A line-following robot of 205 g rolls on two of these, indoors on a flat table, which makes 40,000 a year. The wheel carries a rubber ring of 2.8 mm section and 39 mm outside diameter, with its middle plane 8.15 mm out from the gearbox face. The drive shaft stands 9.5 mm out of that face. It is 5.4 mm across, and its last 8.5 mm have two flats 3.7 mm apart with 0.5 degrees of draft. A 2 mm pan-head screw, 8 mm long, goes into its end. A bump 1.2 mm high stands on the gearbox face, 11 mm from the axle. A held wheel takes 0.05 N m, and nothing may reach more than 20 mm out from the face.

The flats have to carry 0.05 N m, so the socket takes most of their length. It is 6.85 mm deep, with 0.06 mm of clearance and the shaft's own draft. The torque acts as a couple of about 19 N, and the peak pressure is near 3 MPa, little for ABS.

The screw head bears on 2.25 mm of plastic over the shaft's end, which leaves 5.75 mm of thread in the shaft.

The tyre's groove is 0.35 mm larger in radius than the free ring, so the ring grips by its stretch. The rim is 3.6 mm wide and 35.6 mm across.

A 1.2 mm web joins rim and hub, stiffened by two crossed 1 mm ribs. The 7.6 mm hub reaches back to 2.65 mm from the gearbox face, clear of the bump. Eight hollow studs stand on the outer side. Injection moulding forms all this along the axle, except the groove, which needs two slides.

The model, in build123d:

```python
"""Wheel. Origin on the axle in the wheel's middle plane, 8.15 mm out from the gearbox face; Z points outward, away from the gearbox.

SHAFT_END counts from the joint of the gearbox's shells, 9.3 mm behind that face, and CASE_X is the distance of that joint from the robot's middle.
"""

from functools import cache
from math import radians, tan
from build123d import *

CUT = Mode.SUBTRACT
BOARD_T = 8.5
RIGHT_PAD_T = 1.5
CASE_HALF = 9.3
SHAFT_D, SHAFT_FLATS, SHAFT_END, SHAFT_FLAT_L = 5.4, 3.7, 18.8, 8.5
WHEEL_SCREW = 2
WHEEL_R, TYRE_D, TRACK = 19.5, 2.8, 65
TYRE_STRETCH = 0.35  # on the radius, so that the tyre holds three times its grip on the floor
RIM_R, RIM_W, DISH_R, DISH_BLEND, WEB_Z, WEB_T = 17.8, 3.6, 15, 0.6, -1.5, 1.2
STUD_PITCH, STUD_D, STUD_BORE, STUD_TOP, WHEEL_RIB = 5.2, 3.8, 1.9, 3.6, 1
WHEEL_HUB_D, WHEEL_HUB_BACK = 7.6, -5.5
CASE_X = BOARD_T / 2 + RIGHT_PAD_T + CASE_HALF


def level(z, up=1):
    """The sketch plane at height z, facing up or down."""
    return Plane((0, 0, z), x_dir=(up, 0, 0), z_dir=(0, 0, up))


def discs(d, z=0, up=1, spots=((0, 0),)):
    with BuildSketch(level(z, up)) as s:
        with Locations(*[(up * x, y) for x, y in spots]):
            Circle(d / 2)
    return s.sketch


def pads(length, width, z, up, spots):
    with BuildSketch(level(z, up)) as s:
        with Locations(*[(up * x, y) for x, y in spots]):
            Rectangle(length, width)
    return s.sketch


def flatted(d, flats, z=0, up=1, turn=0):
    """A circle with two flats."""
    with BuildSketch(level(z, up)) as s:
        Circle(d / 2)
        Rectangle(flats, 2 * d, rotation=turn, mode=Mode.INTERSECT)
    return s.sketch


SOCKET_FLOOR = CASE_X + SHAFT_END - TRACK / 2
STUDS = [(k * STUD_PITCH * x, k * STUD_PITCH * y) for k in (1, 2) for x, y in ((1, 0), (0, 1), (-1, 0), (0, -1))]


@cache
def make_wheel():
    floor = WEB_Z + WEB_T
    with BuildPart() as p:
        with BuildSketch(Plane.XZ) as section:
            dish = [(DISH_R, RIM_W / 2), (DISH_R - 0.3, floor)]
            Polygon((0, WEB_Z), (DISH_R - 0.8, WEB_Z), (DISH_R - 0.5, -RIM_W / 2), (RIM_R, -RIM_W / 2), (RIM_R, RIM_W / 2), *dish, (0, floor), align=None)
            fillet([section.vertices().sort_by_distance((*corner, 0))[0] for corner in dish], DISH_BLEND)
            with Locations((WHEEL_R - TYRE_D / 2 + TYRE_STRETCH, 0)):
                Circle(TYRE_D / 2, mode=CUT)
        revolve(axis=Axis.Z)
        for size in ((2 * DISH_R + 0.4, WHEEL_RIB), (WHEEL_RIB, 2 * DISH_R + 0.4)):
            extrude(pads(*size, floor, 1, [(0, 0)]), RIM_W / 2 - 0.3 - floor, taper=1)
        extrude(discs(WHEEL_HUB_D, floor), STUD_TOP - floor, taper=1)
        extrude(discs(WHEEL_HUB_D, WEB_Z, -1), WEB_Z - WHEEL_HUB_BACK, taper=1)
        extrude(discs(STUD_D, floor, 1, STUDS), STUD_TOP - floor, taper=1)
        extrude(discs(STUD_BORE, STUD_TOP, -1, STUDS), STUD_TOP - floor, taper=1, mode=CUT)
        # the socket follows the drafted flats of the shaft
        narrowing = 2 * tan(radians(0.5)) * (SHAFT_FLAT_L - SOCKET_FLOOR + WHEEL_HUB_BACK) - 0.06
        extrude(flatted(SHAFT_D - narrowing, SHAFT_FLATS - narrowing, WHEEL_HUB_BACK), SOCKET_FLOOR - WHEEL_HUB_BACK, taper=0.5, mode=CUT)
        extrude(flatted(SHAFT_D + 0.6, SHAFT_FLATS + 0.6, WHEEL_HUB_BACK), 0.35, taper=45, mode=CUT)
        extrude(discs(WHEEL_SCREW + 0.3, SOCKET_FLOOR), STUD_TOP, mode=CUT)
    return p.part


result = make_wheel()
```
